Staff push a hose of 11 to 12 mm bore onto the back of a bath circulator to empty it, and this outlet joins that hose to the drain valve inside. Measured from the bench and the cabinet's centre, the valve's port faces down 121 mm behind, in a recess 12.1 mm wide that runs from 166 up to 169 mm; the back panel's outer face is 160 mm behind, with a 15 mm hole at 148 mm height, and above it a 26 mm knob turns on an axis at 176 mm. At least 15 mL/s of water, glycol or silicone oil must pass by gravity at up to 150 °C, and the outlet should end within 27 mm of the panel, so that the grip above takes the knocks; 2,000 a year.

Liquid leaves the valve downwards and the hose goes on from behind, so one bend of a right angle does the job. The nozzle is 12 × 1 mm tube in stainless 304, which the hot liquids don't attack and which can be welded to the valve.

A radius of 18 mm, one and a half diameters, leaves 3 mm of straight tube at the top. That is the depth of the port's recess.

The level leg passes through the panel's hole with 1.5 mm to spare all round and ends 25 mm outside. This gives the hose and a clamp room, and stays within the grip's reach. The knob's edge is 9 mm above the tube, which leaves space for the hose's wall.

The plain 12 mm end fits the hose's bore, but has no bead, so the hose needs a clamp. In the 10 mm bore, 15 mL/s runs at 15 / 0.79 = 19 cm/s.

The model, in CadQuery:

```python
"""Drain nozzle."""

import cadquery as cq

T = 1
HALF_D = 160
VALVE_Y = T - HALF_D
VALVE_Z = 176
SEAT_Z = -42
PORT_Z = SEAT_Z + 4
PORT_R = 7
NOZZLE_Z = 148
NOZZLE_Y = -185
PIPE_D = 12
WALL = 1  # tube 12 x 1 for the drain hose
BEND_R = 18

top_y = VALVE_Y - PORT_Z
top_z = VALVE_Z - PORT_R

route = (
    cq.Workplane("YZ")
    .moveTo(top_y, top_z)
    .lineTo(top_y, NOZZLE_Z + BEND_R)
    .tangentArcPoint((top_y - BEND_R, NOZZLE_Z), relative=False)
    .lineTo(NOZZLE_Y, NOZZLE_Z)
)

result = (
    cq.Workplane(cq.Plane(origin=(0, top_y, top_z), xDir=(1, 0, 0), normal=(0, 0, -1)))
    .circle(PIPE_D / 2)
    .circle(PIPE_D / 2 - WALL)
    .sweep(route)
)
```
